The truck's power electronics need a common mounting that spreads their heat into the 9.5 mm steel wall behind. Coordinates are y across from the truck's centreline and z up from the floor.

Units, all on M5 screws from the front:
- traction inverter, 2.6 kg: y 155 and 315, z 458 and 662
- fuse box: y -77 and 107, z 473 and 537
- steering driver: (30, 595) and (110, 665)
- main contactor: (-102, 588) and (-22, 672)

The wall has M8 threads at (-104, 570), (132, 462), (338, 490) and (338, 660). Stay between y -140 and 390 and between z 385 and 705, and below z 683 at y 200 to 220, where a cable clamp stands. A 40 mm cable hole at (360, 444) must remain free. The bay is closed and dry, but the truck vibrates. 200 a year.

Heat decides the material. Aluminium 5052 conducts nearly three times as well as mild steel, so the inverter's losses spread over the whole panel before they pass into the wall. The panel stays uncoated, because a second layer of paint, besides the wall's own, would hold more heat back.

It is laser-cut from 6.35 mm plate, 468 mm wide and 235 mm high, just large enough for the four units and the wall's screws. The thickness gives an M5 screw about eight turns, so the twelve unit holes are tapped directly and nothing sticks out behind to keep the panel off the wall. Four 9 mm holes pass the M8 screws, with play for the welded wall.

The lower corner beside the cable hole is cut off at a slant. A square corner would cover part of that hole.

The model, in build123d:

```python
"""Power panel."""

from build123d import *

SIDES = (-1, 1)
T6 = 6.35
CLEAR = {3: 3.4, 4: 4.5, 5: 5.5, 6: 6.6, 8: 9, 10: 11, 12: 13.5, 16: 17.5, 22: 22.5}
PANEL_UNITS = {"Traction inverter": (235, 560, 180, 190, 55), "Steering driver": (70, 630, 100, 56, 33), "Main contactor": (-62, 630, 100, 70, 60), "Main fuse": (15, 505, 204, 50, 48)}
PANEL_BOLTS = [(-104, 570), (132, 462), (338, 490), (338, 660)]


def outline(points, plane=Plane.XY, blend=fillet):
    """A face through (u, v) corners; a third number rounds that corner."""
    with BuildSketch() as sketch:
        Polygon(*[p[:2] for p in points], align=None)
        for p in points:
            if len(p) > 2:
                blend(sketch.vertices().sort_by_distance((*p[:2], 0))[0], p[2])
    face = sketch.face()
    return plane * (face if face.normal_at().Z > 0 else -face)


def flat_part(points, thickness, plane=Plane.XY, bores=()):
    """A plate on that plane with holes (diameter, spots)."""
    with BuildPart() as plate:
        with BuildSketch(plane):
            add(outline(points))
            for d, spots in bores:
                with Locations(*spots):
                    Circle(d / 2, mode=Mode.SUBTRACT)
        extrude(amount=thickness)
    return plate.part


def unit_bolts(y, z, width, height, depth):
    """Mounting holes of an electrical unit: four on large ones, two on small."""
    return [(y + a * (width / 2 - 10), z + b * (height / 2 + 7)) for a in SIDES for b in SIDES if width >= 150 or a == b]


bores = [(CLEAR[8], PANEL_BOLTS), (5, [p for unit in PANEL_UNITS.values() for p in unit_bolts(*unit)])]

result = flat_part([(-116, 445, 6), (335, 445, 6), (352, 468, 6), (352, 680, 6), (-116, 680, 6)], T6, Plane.YZ, bores)
```
